Keeps feet and clothing out of the right track's side and rear on a vehicle that people walk behind.

Positions in mm: out from the centreline, back from the armour wall's foot, up from the ground.
- The moving track fills 350 to 650 out and reaches 1,272 back. It last touches the ground at 1,064 back.
- Side fixing: three M10 tapped posts with faces 659 out, at (120 back, 240 up), (470, 175) and (830, 240).
- Rear fixing: a beam's rear face, 1,300 back, with M8 threads 437 up, at 285 and 315 out.
- The deck's side flange comes down to 430 up. The chassis rail's outer face is 340 out.
- A folding armour skirt swings past outside, as near as 668 out.
- Ahead of the side, the front guard's upright stands 658 to 713 out and reaches 43 back. Above 402 up it stands 667 to 713 out and reaches 48 back.
- The vehicle leaves level ground onto 30° slopes.

Mud and stones. 12 a year.

Side and rear make one L, so a single bend in 4 mm S355 sheet gives both faces and a stiff corner. It is laser-cut and painted.

The side lies against the posts, with its outer face 662.8 mm out. That leaves almost 9 mm to the track and 5 mm to the swinging skirt. The rear leg stands 28 mm behind the track and ends at the rail.

The main band runs from 150 to 425 mm up, 5 mm below the deck's flange. Along the side it drops to 35 mm, and slopes up again towards the rear. At the back, the 150 mm edge clears a line of atan(150 / 240) = 32° from the track's last contact, so it does not dig in on a 30° slope.

That edge alone does not keep feet out: a boot passes under it and meets the track about 100 mm further in. So the rear leg has four 9 mm holes, 175 mm up, for a flap of 10 mm reinforced rubber that hangs to 35 mm above the ground and bends on slopes. The flap is a piece of its own, 320 mm wide and 165 mm high. The vehicle's designer is asked to add it, with four M8x30 bolts, wide washers and lock nuts; until it hangs there, the rear is open to feet. It lies on the leg's rear face, with the bolts' heads inside, 22 mm clear of the track. When the vehicle backs off a slope, the ground can fold the flap into the track, some 40 mm from the leg's edge, and tear it, so it is looked at before each use. A flap won't hold back a foot that the vehicle reverses onto, and at 4 km/h the vehicle covers 1 m in 0.9 s, before a driver can stop it. So nobody may be behind it while it reverses.

The side's edge is as low as 35 mm because a boot's toe, some 60 mm high, passes under one at 90 mm and meets the track 13 mm further in, and a turn can drive the track over it. The edge stays at 35 mm as far as 1,100 mm back, and rises from there to the 150 mm at 1,270 mm back. It still clears a 30° line from the track's last contact, which is 21 mm up at the first point and 119 mm at the second.

That rise leaves a gap. From 1,137 mm back the edge is more than 60 mm up, and for some 70 mm behind that the track is still lower than a toe is high. The slope leaves too little room to close this in steel. So nobody may stand beside the rear corner either, while the vehicle reverses or turns.

A tab on the rear leg rises to 470 mm and reaches in to 267 mm, where two 9 mm holes meet the beam. It starts 12 mm from the side, clear of the bend. Three 11 mm holes take the posts' bolts.

CAD program (CadQuery, mm):

```python
"""Right rear guard."""

import cadquery as cq

ARMOUR = 14.2
HULL_HALF = 705
HULL_PAD_T, SHIM_T = 25, 3  # with the armour, they set the guard's outer face 662.8 from the centreline
REAR_GUARD_T, REAR_GUARD_Y, REAR_GUARD_ZS, REAR_STANDOFFS = 4, 50, (35, 150, 425, 470), [(120, 240), (470, 175), (830, 240)]
REAR_GUARD_BOLTS = [(285, 437), (315, 437)]
FLAP_BOLTS = [(x, 175) for x in (365, 455, 545, 635)]  # for a rubber flap that keeps feet out below the rear leg
FLOOR_HALF = HULL_HALF - ARMOUR - SHIM_T - HULL_PAD_T
DECK_YS = (307, 1300)
RAIL_X = 330
RAIL_T = 10


def make_rear_guard():
    """It closes the track's side and rear, and stands in far enough for the skirt to swing past."""
    (low, lip, edge, top), inner, rear = REAR_GUARD_ZS, FLOOR_HALF - REAR_GUARD_T, DECK_YS[1]
    back = rear + REAR_GUARD_T
    side_plane = cq.Workplane("YZ", origin=(inner, 0, 0))
    rear_plane = cq.Workplane("XZ", origin=(0, back, 0))

    # the bent sheet
    guard = (
        cq.Workplane("XY", origin=(0, 0, lip))
        .polyline([
            (inner, REAR_GUARD_Y),
            (FLOOR_HALF, REAR_GUARD_Y),
            (FLOOR_HALF, back),
            (RAIL_X + RAIL_T, back),
            (RAIL_X + RAIL_T, rear),
            (inner, rear),
        ])
        .close()
        .extrude(edge - lip)
    )
    guard = guard.edges("|Z and >X and >Y").fillet(2 * REAR_GUARD_T)
    guard = guard.edges(cq.selectors.NearestToPointSelector((inner, rear, (lip + edge) / 2))).fillet(REAR_GUARD_T)

    # the side's lower edge and the rear's bolting strip
    skirt = (
        side_plane
        .polyline([(REAR_GUARD_Y, low), (rear - 200, low), (rear - 30, lip), (REAR_GUARD_Y, lip)])
        .close()
        .extrude(REAR_GUARD_T)
    )
    strip_x = REAR_GUARD_BOLTS[0][0] - 18
    strip = cq.Workplane("XY", origin=(strip_x, rear, edge)).box(
        inner - 12 - strip_x, REAR_GUARD_T, top - edge, centered=False
    )

    standoff_holes = side_plane.pushPoints(REAR_STANDOFFS).circle(11 / 2).extrude(REAR_GUARD_T)
    bolt_holes = rear_plane.pushPoints(REAR_GUARD_BOLTS + FLAP_BOLTS).circle(9 / 2).extrude(REAR_GUARD_T)
    return guard.union(skirt).union(strip).cut(standoff_holes).cut(bolt_holes)


result = make_rear_guard().mirror("YZ")
```
